- The outer end of a tree shear's arm swings close over the ground. This piece sticks out from it, so that the end slides over stumps and stones and doesn't dig in.
- Datum: the front lower corner of the arm's end wall, on its outer face.
- The wall runs straight back for 213 mm. It is 19 mm high at the front and 81 mm high from 205 mm back.
- The piece lies against that face and rises 8° toward the back, starting at the datum.
- Nothing limits it outward or forward.
- Load: the head set down on one side with its bunch, 8 kN at the outer edge.
- Yearly need: 120.

This is a wearing shelf, so I want a simple thick plate that can be cut off and replaced: 12 mm S355, laser cut and welded along the wall.

It stands out 72 mm. It rises toward the back, so on level ground the 8 kN comes on the front of the outer edge, where the rounded corner ends, 22 mm back. Spread at 45°, it reaches only the first 94 mm of the weld, and the bending stress is about 8,000 × 72 / (94 × 12² / 6) = 255 MPa. S355 yields at 355 MPa, so 12 mm holds.

The plate starts 25 mm ahead of the wall's corner, so the plate meets a stump before the corner does. Its front outer corner is rounded to R40 to glance off. But the 8° slope puts a square front edge 25 × sin 8° = 3.5 mm below the datum, where it digs in when the arm closes and carries it forward. So the underside has a flat bevel, milled after the laser cut. It starts at the datum, lies parallel to the front edge and runs out in the R40 corner. It rises 8 mm in 25, which turns the nose up by about 10° and lifts the front edge to 4 mm above the datum. The edge keeps 4 mm of its thickness, and the plate keeps its full 12 mm all along the weld. The left arm needs the mirror image, so half of the 120 plates get the bevel on their other face. At the back the outer edge stops at 184 mm and slopes in to the end of the wall, which leaves no square corner to hook on brush when the arm swings.

The part in CadQuery (millimetres):

```python
"""Skid."""

import math
import cadquery as cq

WALL = 8
PLATE = 12
FRONT_RIB_Y = -88
BOX_CORNER = (432, -290)
BOX_END_ANGLE = 111
SKID_W = 72
SKID_NOSE = -25
SKID_TAIL = 184
SKID_R = 40
SKID_BEVEL = 8  # how far the underside rises from the datum to the nose


def polar(length, angle, start=(0, 0)):
    return start[0] + length * math.cos(math.radians(angle)), start[1] + length * math.sin(math.radians(angle))


def box_side(along, out):
    """A point of the shear arm, measured along its end wall from the corner and out from the wall's inner face."""
    return polar(out, BOX_END_ANGLE - 90, polar(along, BOX_END_ANGLE, BOX_CORNER))


def along_side(y, out):
    """How far along the end wall a line at that distance from it reaches y."""
    return (y - box_side(0, out)[1]) / math.sin(math.radians(BOX_END_ANGLE))


BOX_END = along_side(FRONT_RIB_Y, WALL)

skid = (
    cq.Workplane("XY")
    .polyline([(SKID_NOSE, 0), (SKID_NOSE + 15, -SKID_W), (SKID_TAIL, -SKID_W), (BOX_END - 1, 0)])
    .close()
    .extrude(PLATE)
)
skid = skid.edges("|Z").edges("<X").fillet(6)
skid = skid.edges("|Z").edges("<Y").edges("<X").fillet(SKID_R)

# The bevel lies parallel to the front edge. This is the right arm's plate; the left arm's has it on the other face.
across = cq.Plane(origin=(0, 0, 0), xDir=(-SKID_W, -15, 0), normal=(-15, SKID_W, 0))
bevel = (
    cq.Workplane(across)
    .polyline([(0, 0), (-SKID_NOSE, -1), (-SKID_NOSE, SKID_BEVEL)])
    .close()
    .extrude(2 * SKID_W, both=True)
)

result = skid.cut(bevel)
```
